Design the hub that joins a climbing arm of a tracked robot to its drive shaft. The shaft is 50 mm round with four flats, 40.95 mm across. Measured from the shoulder where the flats begin, they end at 23.5 mm, and a sleeve of 40 mm bore and 50 mm outside is pressed against the hub at 24 mm by the shaft nut. The arm itself is a 4 mm plate of wear steel lying from 5 to 9 mm, and its hole can be cut to suit. A fixed housing ends 1 mm behind the shoulder, and a turning hub begins at 25 mm. In the worst case one arm takes the full 2,500 N m of the drive, in either direction. Mud and water reach it. 240 are needed a year.

The flats settle the material. Each is 28.7 mm wide, and under 2,500 N m the pressure rises to about 390 MPa toward its edges. Mild steel would yield there, so I use heat-treated 42CrMo4.

The boss is turned from thick tube, and the 41 mm square is broached right through. It is 24 mm long, half a millimetre more than the flats, so the sleeve clamps the boss and not the end of the shaft.

The outside is 76 mm. That leaves 9 mm of wall at the corners of the square, and it sets the length of the weld to the arm plate. The torque makes 66 kN at that radius; over 239 mm of circumference and 4 mm of plate it is 69 MPa. This steel hardens and cracks if it is welded cold, so it goes into its plate warm. Boss and plate are then coated together, with the square and both end faces of the boss masked: the square has only 0.05 mm of play on the flats, and paint under the clamped faces would creep and slacken the nut. The bare steel is greased when the arm goes on.

The model, in build123d:

```python
"""Arm boss."""

import math
from build123d import *

SQUARE = 41
BOSS_Y = (239, 263)
UP = (Align.CENTER, Align.CENTER, Align.MIN)


def outline(*points, plane=Plane.XY):
    """A closed sketch through (x, y); a third number rounds that corner, or chamfers it if negative."""
    ring = []
    for before, here, after in zip(points[-1:] + points[:-1], points, points[1:] + points[:1]):
        corner, size = Vector(*here[:2]), here[2] if len(here) > 2 else 0
        a, b = (Vector(*before[:2]) - corner).normalized(), (Vector(*after[:2]) - corner).normalized()
        half = math.radians(a.get_angle(b)) / 2
        back = size / math.tan(half) if size > 0 else -size
        crown = corner + (a + b).normalized() * (size / math.sin(half) - size) if size > 0 else None
        ring.append((corner + a * back, crown, corner + b * back))
    with BuildSketch(plane) as sketch:
        with BuildLine():
            for (start, crown, end), following in zip(ring, ring[1:] + ring[:1]):
                if crown is not None:
                    ThreePointArc(start, crown, end)
                elif start != end:
                    Line(start, end)
                if (following[0] - end).length > 1e-6:
                    Line(end, following[0])
        make_face()
    return sketch.sketch


def section(*points, zero=0):
    """The half section of a round piece through (diameter, z); a third number chamfers that corner, or rounds it if negative."""
    return outline(*[(p[0] / 2, p[1] - zero, *[-size for size in p[2:]]) for p in points], plane=Plane.XZ)


length = BOSS_Y[1] - BOSS_Y[0]
with BuildPart() as boss:
    revolve(section((0, 0), (76, 0, 0.5), (76, length, 1), (0, length)), Axis.Z)
    Box(SQUARE, SQUARE, length, align=UP, mode=Mode.SUBTRACT)

result = boss.part
```
